Background: the front skirt of a small delivery robot hangs from two plastic hangers. They need a cross piece between the two short posts at the nose of the welded aluminium frame.

Requirements, measured from the robot's centre plane:
- the posts are 20 mm square, aluminium 6063-T6, with their inner faces 130 mm out on each side;
- the hangers touch the underside 80 mm out on each side, and each is held by one 4.2 mm tapping screw driven downward;
- the screw heads may be up to 8 mm across, and a screwdriver reaches them only from above;
- each hanger pulls down with up to 50 N when the robot drops off a kerb;
- damp and road dirt get in from below;
- 20 a year.

Two hangers at 50 N each are a light load, so the posts decide the section. The tie is the same 20 x 20 x 1.5 mm tube in aluminium 6063-T6, sawn square to 260 mm to fit between them and welded at both ends. Each load acts 50 mm from a post: 50 x 50 = 2.5 N m, or about 6 MPa where the screw holes weaken the tube.

The screws need more thought than the strength. A short screw can't clamp through 20 mm of hollow tube without squashing it. So each place has a 9 mm hole in the top wall, through which the whole head passes, and a 4.5 mm hole in the bottom wall. The head bears inside on the bottom wall, right against the hanger, and only one wall is clamped.

Both pairs of holes are drilled straight through from above.

CAD program (build123d, mm):

```python
"""Nose tie."""

from build123d import *

SIDES = (1, -1)  # right, left
UP = (Align.CENTER, Align.CENTER, Align.MIN)
CUT = Mode.SUBTRACT
CLEAR = {2.2: 2.6, 2.9: 3.2, 3: 3.4, 4: 4.5, 4.2: 4.5, 5: 5.5, 6: 6.6}  # clearance holes
RIVET_HOLE = 6
RIVET_HEAD = 7
TUBE = 20
TUBE_WALL = 1.5
HALF = TUBE / 2
RAIL_X = 140
NOSE_HANGER_X = 80


def aim(point, way, x_dir=None):
    """A place whose z points along way."""
    return Location(Plane(origin=point, z_dir=way, x_dir=x_dir))


def bore(d, start, way, depth, mode=CUT):
    """A cylinder from a point along a way."""
    with Locations(aim(start, way)):
        return Cylinder(d / 2, depth, align=UP, mode=mode)


HEAD_HOLE = 9
SUNK = (HEAD_HOLE, CLEAR[4.2])
WAYS = {sign + name: Vector(way) * (1 if sign == "+" else -1) for sign in "+-" for name, way in (("X", (1, 0, 0)), ("Y", (0, 1, 0)), ("Z", (0, 0, 1)))}
NOSE_TIE = ("X", HALF - RAIL_X, RAIL_X - HALF, [(s * NOSE_HANGER_X, "+Z", *SUNK) for s in SIDES])


def wall_pair(middle, side, near, far):
    """The holes across a tube at a point of its axis, each as (mouth, way in, diameter, depth)."""
    out = WAYS[side]
    if near == far:
        return [(middle + out * HALF, -out, near, TUBE)]
    return [(middle + out * s * HALF, out * -s, d, TUBE_WALL) for s, d in ((1, near), (-1, far)) if d]


def tube_holes(axis, holes):
    return [hole for at, *sizes in holes for hole in wall_pair(WAYS["+" + axis] * at, *sizes)]


def wall_hole(mouth, way, d, depth):
    bore(d, mouth, way, depth)
    if d == RIVET_HOLE:
        with Locations(aim(mouth, way)):
            Cone(RIVET_HEAD / 2, d / 2, (RIVET_HEAD - d) / 2, align=UP, mode=CUT)


def tube(axis, start, end, holes, width=TUBE, wall=TUBE_WALL):
    with BuildPart() as length:
        with BuildSketch(Plane(WAYS["+" + axis] * start, WAYS["+X" if axis != "X" else "+Y"], WAYS["+" + axis])):
            Rectangle(width, TUBE)
            Rectangle(width - 2 * wall, TUBE - 2 * wall, mode=CUT)
        extrude(amount=end - start)
        for hole in tube_holes(axis, holes):
            wall_hole(*hole)
    return length.part


result = tube(*NOSE_TIE)
```
